- Needed: a fixed cover for the first 400 mm of a robot track's rail, to keep chips off the strip where heavy rollers run. 200 a year.
- Datum: x = 0 at the rail's end, y = 0 on its bolt row (outward positive), z = 0 on its top.
- Rollers run from y = 40 to 70 and reach z = 100.
- M16 rail bolts stand every 100 mm from x = 50, with 40 mm washers. They may clamp this part too, except the first two, which hold an end stop.
- That stop's arm covers y = -27 to 20 as far as x = 175.
- The moving carriage passes round the cover. Its opening ends at y = 88 and z = 155; below z = 115 its leg begins at y = 76.
- The next cover starts at x = 400.
- Someone may lean on the outer edge with 500 N, spread along it.

The cover must stand between the bolts and the rollers and roof over the roller track. A Z section does this: a foot under the rail bolts, an upright at y = 23 to 26, and a top reaching y = 82 at z = 130. It clears the rollers by 27 mm in height and the carriage's opening by 6 mm at the side.

The end stop takes the first two bolts, so the foot is cut back to two 50 mm tabs, at x = 250 and 350. Each has a 17.5 mm hole. Between the tabs the upright starts 7 mm above the rail.

It is laser cut and folded twice from 3 mm S355. With 500 N on the edge, the tabs see 500 × 62 / 150 = 207 MPa where they meet the bend, if they share it evenly. The one at x = 250 takes more, so this is to be tested. A 2 mm sheet would reach 465 MPa and yield. The length is 399 mm, which leaves a 1 mm seam to the next cover. Exposed edges are broken before powder coating.

The model, in OpenSCAD:

```openscad
// Plain cover left. x = 0 is the rail's end and z = 0 its top, but y = 0 is the inner face of the upright, 23 mm outward from the bolt row.

$fn = 96;
eps = 0.1;

EDGE_BREAK = 0.5;
FOOT_T = 15;
BEAM_H = 200;
DECK_Z = FOOT_T + BEAM_H;  // top of beams, cross members and floor panels
SEAT_T = 20;
SEAT_Z = DECK_Z + SEAT_T;
RAIL_T = 30;
RAIL_Z = SEAT_Z + RAIL_T;
BOLT_Y = 260;
BOLT_CLEAR = 17.5;
COVER_T = 3;
COVER_R = 3;
SEAM = 1;
COVER_Y = 283;  // inner face of the upright
COVER_Z = 395;  // top
COVER_TOP_W = 59;  // width of the top
TAB_W = 50;
TAB_REACH = 48;
END_COVER_L = 400;
END_TABS = [250, 350];
GAP_H = COVER_R + COVER_T + 1;

height = COVER_Z - RAIL_Z;
inner = COVER_R;
outer = COVER_R + COVER_T;

// Extrudes a (y, z) profile from x = a to x = b.
module along(a, b) {
    translate([a, 0, 0]) rotate([90, 0, 90]) linear_extrude(b - a) children();
}

// The area below the top and behind the upright, with radius r at the bend.
module upper_bend(r, past = 0) {
    hull() {
        translate([outer, height - outer]) circle(r);
        polygon([
            [outer - r, GAP_H - past],
            [COVER_TOP_W + past, GAP_H - past],
            [COVER_TOP_W + past, height - outer + r]
        ]);
    }
}

// The area above a tab and in front of the upright, with radius r at the bend.
module tab_bend(r, past = 0) {
    hull() {
        translate([-inner, outer]) circle(r);
        polygon([
            [-TAB_REACH - past, outer - r],
            [r - inner, 2 * outer + past],
            [-TAB_REACH - past, 2 * outer + past]
        ]);
    }
}

// Chamfers both long edges of a sheet edge at y, with its underside at z.
module break_edges(y, z) {
    for (dz = [0, COVER_T])
        along(-eps, END_COVER_L + eps)
            translate([y, z + dz]) circle(EDGE_BREAK, $fn = 4);
}

// Upright and top, with the edges broken at both ends.
module upright_and_top() {
    difference() {
        hull() {
            along(SEAM / 2, END_COVER_L - SEAM / 2) upper_bend(outer - EDGE_BREAK);
            along(SEAM / 2 + EDGE_BREAK, END_COVER_L - SEAM / 2 - EDGE_BREAK) upper_bend(outer);
        }
        along(0, END_COVER_L) upper_bend(inner, 1);
        for (end = [0, 1])
            translate([end * END_COVER_L, 0, 0]) mirror([end, 0, 0])
                hull() {
                    along(0, SEAM / 2) upper_bend(inner + EDGE_BREAK, 1);
                    along(0, SEAM / 2 + EDGE_BREAK) upper_bend(inner, 1);
                }
        break_edges(COVER_TOP_W, height - COVER_T);
    }
}

// Bolted tabs, running up into the upright.
module tabs() {
    difference() {
        for (x = END_TABS)
            along(x - TAB_W / 2, x + TAB_W / 2)
                difference() {
                    tab_bend(outer);
                    tab_bend(inner, 1);
                }
        break_edges(-TAB_REACH, 0);
        for (x = END_TABS)
            translate([x, BOLT_Y - COVER_Y, -eps])
                cylinder(d = BOLT_CLEAR, h = COVER_T + 2 * eps);
    }
}

union() {
    upright_and_top();
    tabs();
}
```
